This hand-operated slide locks two plate magazines into the right side of a stacker by covering a screw head on each. The datum is the front head's axis where it leaves the magazine; x points outward, y rearward, z up. Both heads are 7 mm in diameter and 4 mm long, the second at y 117. The slide runs 14 mm forward to lock, on 5 mm shoulder screws at x 11, y -10, z -4.5 and x 18, y 108, z -14, each with a 2 mm shoulder that also holds a 0.5 mm wave washer of 10 N; it needs an M4 finger knob, must stay within x 34, and must let both magazines lift straight out when open. Someone hoisting the whole machine by the walls of one magazine puts 60 N upward on a head. 500 a year, wiped with ethanol.

The 2 mm shoulder less the washer leaves 1.5 mm, so the slide is 1.5 mm sheet. 304 stainless gives it the strength, and a laser and a brake give it its form. A joggle takes it from the front screw's face to the rear one, 7 mm further out.

Two flanges bend inward at the top. They pass 1 mm above the heads and overlap them by 3 mm. Locked, each covers its head's full width; 14 mm further back, both heads are clear by 6.5 mm. Slots of 19.1 x 5.3 mm set that travel.

The rear flange is the weak one, being 17 mm wide with the longer reach. With 60 N at its tip, 60 x 17.75 / (17 x 1.5² / 6) = 167 MPa, below the yield of 304 but not by much. A 5.4 mm hole takes a clinch nut for the knob.

The model, in OpenSCAD:

```openscad
// Lock slide right, drawn open. The brief's datum lies at x 81, y 87, z 169 here; the axes point the same way.

$fn = 96;
eps = 0.01;

SHEET = 1.5;
BOSS_X = 81;
STUD_Z = 169;
LOCK_TRAVEL = 14;
LOCK_FRONT = [92, 77, 164.5];
LOCK_REAR = [99, 195, 155];
KNOB = [101, 154];

near = LOCK_FRONT.x + SHEET / 2;
far = LOCK_REAR.x + SHEET / 2;
top = 170;
hook = STUD_Z + 4.5 + SHEET / 2;

function unit(v) = v / norm(v);
function xy(p) = [p.x, p.y];

// The arc of radius r that rounds corner c between its neighbours a and b.
function arc(a, c, b, r) =
    let (
        u = unit(a - c),
        v = unit(b - c),
        turn = acos(-u * v),
        side = sign(cross(-u, v)),
        centre = c + unit(u + v) * r / cos(turn / 2),
        start = c + u * r * tan(turn / 2) - centre,
        n = max(2, ceil($fn * turn / 360))
    )
    [for (i = [0:n])
        let (w = side * turn * i / n)
        centre + [start.x * cos(w) - start.y * sin(w),
                  start.x * sin(w) + start.y * cos(w)]];

// A polygon; a corner's third number is its radius.
module outline(corners) {
    n = len(corners);
    polygon([for (i = [0:n - 1])
        let (c = corners[i])
        each len(c) == 3
            ? arc(xy(corners[(i + n - 1) % n]), xy(c), xy(corners[(i + 1) % n]), c[2])
            : [c]]);
}

// One edge of a bent sheet: side 1 is left of the middle line, -1 is right.
function sheet_edge(t, line, side) =
    let (
        last = len(line) - 2,
        ways = [for (i = [0:last]) unit(line[i + 1] - line[i])]
    )
    [for (i = [0:last + 1])
        let (
            a = ways[max(i - 1, 0)],
            b = ways[min(i, last)],
            mitre = [-(a.y + b.y), a.x + b.x] * t / 2 / (1 + a * b),
            turn = cross(a, b),
            p = line[i] + side * mitre
        )
        abs(turn) > 0.01 ? [p.x, p.y, side * turn > 0 ? t : 2 * t] : p];

// The section of a sheet along its middle line, with inside radii of one thickness.
module bent(t, line) {
    right = sheet_edge(t, line, -1);
    left = sheet_edge(t, line, 1);
    outline(concat(right, [for (i = [len(left) - 1:-1:0]) left[i]]));
}

module slot(length, width) {
    hull()
        for (s = [1, -1])
            translate([s * (length - width) / 2, 0])
                circle(d = width);
}

module side_view() {
    difference() {
        outline([[71, 135, 2], [104, 135], [112, 143], [231, 143, 2], [231, top], [171, top], [168, 164],
                 [123, 164], [121, top], [71, top, 2]]);
        for (lock = [LOCK_FRONT, LOCK_REAR])
            translate([lock.y + LOCK_TRAVEL / 2, lock.z])
                slot(LOCK_TRAVEL + 5.1, 5.3);
    }
}

module flange(x, y0, y1) {
    translate([0, y1, 0])
        rotate([90, 0, 0])
            linear_extrude(y1 - y0)
                bent(SHEET, [[x, top - SHEET], [x, hook], [BOSS_X + 1, hook]]);
}

difference() {
    union() {
        intersection() {
            linear_extrude(top)
                bent(SHEET, [[near, 71], [near, 127], [far, 136], [far, 231]]);
            rotate([90, 0, 90])
                linear_extrude(110)
                    side_view();
        }
        // flanges that pass over the magazines' studs
        flange(near, 97, 121);
        flange(far, 214, 231);
    }
    translate([LOCK_FRONT.x - eps, KNOB[0], KNOB[1]])
        rotate([0, 90, 0])
            cylinder(d = 5.4, h = SHEET + 2 * eps);
}
```
